A 0.9 kg battery is strapped to the roof of our quadcopter frame, and in a hard pull-out it tugs at 5 g, or 44 N. Please design that roof.

It rests on eight posts with 6 mm ends and M3 threads. From the centre line, midway between the motor rows, with y towards the tail, they stand at (±13, -117), (±15.5, -78.2), (±15.5, -4.8) and (±10, 79.5) mm. Screws go in from above.

A 19 mm wide camera sits between the foremost posts and must be able to tilt upwards past the roof. Straps may run round the roof anywhere between the middle posts, so keep it narrow there and kind to webbing. The craft flies in rain and grit, and every gram counts. We build 3,000 a year.

The longest span between posts is 84 mm. With 44 N at its middle the bending moment is 44 x 84 / 4 = 920 N mm. Two side rails 6.6 mm wide and 2.5 mm thick bear that at about 70 MPa, and carbon-epoxy twill stands 600 MPa. The middle can therefore be cut into triangular windows with crossed webs. The plate is routed from sheet, with corners of 1.2 mm or more in the windows.

The body is 32 mm wide, too narrow for the middle screws at ±15.5 mm, so an ear widens it to 38 mm at each. Straps go round the narrow part between the ears, where a 0.3 mm chamfer on both faces protects them.

The nose is forked: a notch 20.6 mm wide and 10 mm deep lets the camera tilt up. This leaves only 1.3 mm of sheet beside each nose screw, the plate's thinnest detail. The tail has a 13 mm fork.

The part in CadQuery (millimetres):

```python
"""Top plate."""

from math import radians, tan
import cadquery as cq

PLATE_T = 2.5
EDGE_BREAK = 0.3  # chamfer on every routed edge: it spares wires and straps
M3_HOLE = 3.2  # ISO 273 fine: 0.2 of play
LEAD_IN = 0.3  # where a screw enters a hole
FRONT_MOTOR = (122.5, -98)
FRONT_ANGLE = -10.5


def on_arm(motor, angle, x):
    """The point of an arm's centre line at x."""
    return (x, motor[1] + (x - motor[0]) * tan(radians(angle)))


def both_sides(*points):
    return [(side * x, y) for x, y in points for side in (1, -1)]


POST_X = 15.5
NOSE_POST = (13, -117)  # 20 clear between the collars, for a 19 mm micro camera
FRONT_POST = on_arm(FRONT_MOTOR, FRONT_ANGLE, POST_X)
REAR_POST = (POST_X, -4.8)
TAIL_POST = (10, 79.5)
MIDDLE_POSTS = both_sides(FRONT_POST, REAR_POST)
END_POSTS = both_sides(NOSE_POST, TAIL_POST)
PLATE_L = 204
NOSE_Y = -121
TAIL_Y = NOSE_Y + PLATE_L
BODY_HALF = 16
NOSE_HALF = 13.8
TAIL_HALF = 13.5
FORK_X = 6.5
EAR_HALF = 19
EAR_FLAT = 4
EAR_FOOT = 8
CAMERA_NOTCH_X = 10.3
NOSE_FLARE = [(BODY_HALF, -110, 6), (NOSE_HALF, -105.5, 8)]
TOP_NOSE = [
    (0, -110.4, 14), (7.3, -112.4, 6), (CAMERA_NOTCH_X, NOSE_POST[1], 6), (CAMERA_NOTCH_X, NOSE_Y, 1),
    (BODY_HALF, NOSE_Y, 1), *NOSE_FLARE, (NOSE_HALF, -93.5, 8), (BODY_HALF, -89.5, 5),
]
TOP_TAIL = [(BODY_HALF, 52, 6), (TAIL_HALF, 56, 6), (TAIL_HALF, TAIL_Y, 2), (FORK_X, TAIL_Y, 2), (FORK_X, 73.2, 6.4)]
WINDOW_X = 9.4
WINDOW_R = 1.2
SIDE_WINDOW = [(3.9, 0, 2), (WINDOW_X, -8.4, WINDOW_R), (WINDOW_X, 8.4, WINDOW_R)]
FAN_WINDOW = [(0, 2.1, WINDOW_R), (5.2, 10.1, WINDOW_R), (0, 11.5, 10), (-5.2, 10.1, WINDOW_R)]
WING_WINDOW = [(2.3, 15.3, WINDOW_R), (WINDOW_X, 13.9, WINDOW_R), (WINDOW_X, 26.1, WINDOW_R)]
BIG_WINDOW = [(0, 20, WINDOW_R), (6.4, 30, WINDOW_R), (0, 31.8, 12), (-6.4, 30, WINDOW_R)]
TOP_GROUPS = [
    (66.3, "side", "fan wing big"),
    (8.2, "side fan wing", "fan wing"),
    (-15, "", "fan wing big"),
    (-74.3, "side fan wing", "fan"),
]


def rounded(corners):
    """A polygon with a radius at each corner: straights and tangent arcs."""
    points = [cq.Vector(x, y) for x, y, _ in corners]
    bends = []
    for before, corner, after, (_, _, radius) in zip(points[-1:] + points, points, points[1:] + points, corners):
        way_in, way_out = (corner - before).normalized(), (after - corner).normalized()
        setback = radius * tan(way_in.getAngle(way_out) / 2)
        bends.append((corner - way_in * setback, corner + way_out * setback))
    last = bends[-1][1]
    shape = cq.Workplane("XY").moveTo(last.x, last.y)
    for start, end in bends:
        shape = shape.lineTo(start.x, start.y).tangentArcPoint((end.x, end.y), relative=False)
    return shape.close().val()


def flipped(corners, x_side=1, y_side=1):
    """Corners mirrored in x or y, still running anticlockwise."""
    return [(x * x_side, y * y_side, r) for x, y, r in corners][:: x_side * y_side]


def symmetric(half):
    """A plate's outline from the corners of its +x half, nose first."""
    return rounded(half + flipped([c for c in half if c[0]], x_side=-1))


def windows(groups):
    """Rounded triangles that leave X-shaped webs."""
    motif = {
        "side": [SIDE_WINDOW, flipped(SIDE_WINDOW, x_side=-1)],
        "fan": [FAN_WINDOW],
        "wing": [WING_WINDOW, flipped(WING_WINDOW, x_side=-1)],
        "big": [BIG_WINDOW],
    }
    pattern = []
    for y, aft, ahead in groups:
        shapes = [w for name in aft.split() for w in motif[name]]
        shapes += [flipped(w, y_side=-1) for name in ahead.split() for w in motif[name]]
        pattern += [rounded(corners).translate(cq.Vector(0, y, 0)) for corners in shapes]
    return pattern


def ear(y):
    """The top plate's widening round a middle standoff."""
    return [(BODY_HALF, y - EAR_FOOT, 5), (EAR_HALF, y - EAR_FLAT, 5), (EAR_HALF, y + EAR_FLAT, 5), (BODY_HALF, y + EAR_FOOT, 5)]


half = [*TOP_NOSE, *ear(FRONT_POST[1]), *ear(REAR_POST[1]), *TOP_TAIL]
plate = (
    cq.Workplane("XY")
    .newObject([symmetric(half), *windows(TOP_GROUPS)])
    .toPending()
    .extrude(PLATE_T)
    .faces("|Z")
    .edges()
    .chamfer(EDGE_BREAK)
)

# M3 clearance holes with a lead-in at the top
result = (
    plate.faces(">Z")
    .workplane(origin=(0, 0, 0))
    .pushPoints(MIDDLE_POSTS + END_POSTS)
    .cskHole(M3_HOLE, M3_HOLE + 2 * LEAD_IN, 90)
)
```
